The ends of a trailer mover's hollow spine let rain in and drain it; the middle holds electronics and must stay dry. This part closes the lower channel between them, once at each end. Datum: middle of the channel's inside floor; y across, z up, mm.
- Channel: 66 wide from z 0 to 14.5, 78 wide up to z 82, and 66 wide up to z 96.
- A flat tray comes down on top at z 96 after this part is in.
- Five leads, up to 2.6 thick, pass through at y 0, ±12 and ±24, z 90. Their plugs are larger than the leads and already fitted.
- Free length along the spine: 15.
- Vibration; water splashes but no standing pressure.
- 1,000 a year.

A seal that has to fill a stepped channel and give way round leads is best made of foam. Its cells must be closed, as open ones soak up water and let it through. It is die-cut from 8 mm sheet, which fits the 15 mm of length, and set in sealant.

The outline follows the channel but is 1 mm larger on every side: 68 mm wide at the ribs, 80 between them, and 98 high. So it is squeezed against walls, floor and tray, and takes up their tolerances.

The plugs wouldn't pass through closed holes. Five slots, 2.6 mm wide and open at the top, let the leads be laid in from above. They run down to a round end centred at z 90, where the leads lie. Sealant fills the slots over the leads before the tray closes them.

The model, in CadQuery:

```python
"""Lower bulkhead: x across, y up, z along the spine. The channel's floor, z 0 in the brief, is at y = 32 here."""

import cadquery as cq

CHASSIS_Y = 43
CHASSIS_WALL = 4
CHASSIS_LOW = 28
RIB_Y = 33
RIB_H = 14
LOW_RIB_Z = 39.5
HIGH_RIB_Z = 121
BULKHEAD_T = 8
BULKHEAD_OVER = 1
LANE_PITCH = 12
LANE_Z = 122
TRAY_Z = HIGH_RIB_Z + RIB_H / 2

FLOOR_Z = CHASSIS_LOW + CHASSIS_WALL
WALL_Y, LOW_RIB_TOP = CHASSIS_Y - CHASSIS_WALL, LOW_RIB_Z + RIB_H / 2

rib, wall, top, over, way = RIB_Y + BULKHEAD_OVER, WALL_Y + BULKHEAD_OVER, TRAY_Z + BULKHEAD_OVER, BULKHEAD_OVER, 2.6
bottom = FLOOR_Z - over
wide_low, wide_high = LOW_RIB_TOP - over, TRAY_Z - RIB_H + over

# the full height, between the ribs
bulkhead = (
    cq.Workplane("XY", origin=(0, bottom, 0))
    .box(2 * rib, top - bottom, BULKHEAD_T, centered=(True, False, False))
    .edges("|Z and <Y")
    .fillet(2)
)

# the wider part, out to the walls
wide = (
    cq.Workplane("XY", origin=(0, wide_low, 0))
    .box(2 * wall, wide_high - wide_low, BULKHEAD_T, centered=(True, False, False))
    .edges("|Z")
    .fillet(3)
)

# the leads are laid into these, and sealant, which isn't drawn, fills them
lanes = (
    cq.Workplane("XY")
    .pushPoints([(k * LANE_PITCH, top) for k in range(-2, 3)])
    .slot2D(2 * (top - LANE_Z) + way, way, 90)
    .extrude(BULKHEAD_T)
)

result = bulkhead.union(wide).cut(lanes)
```
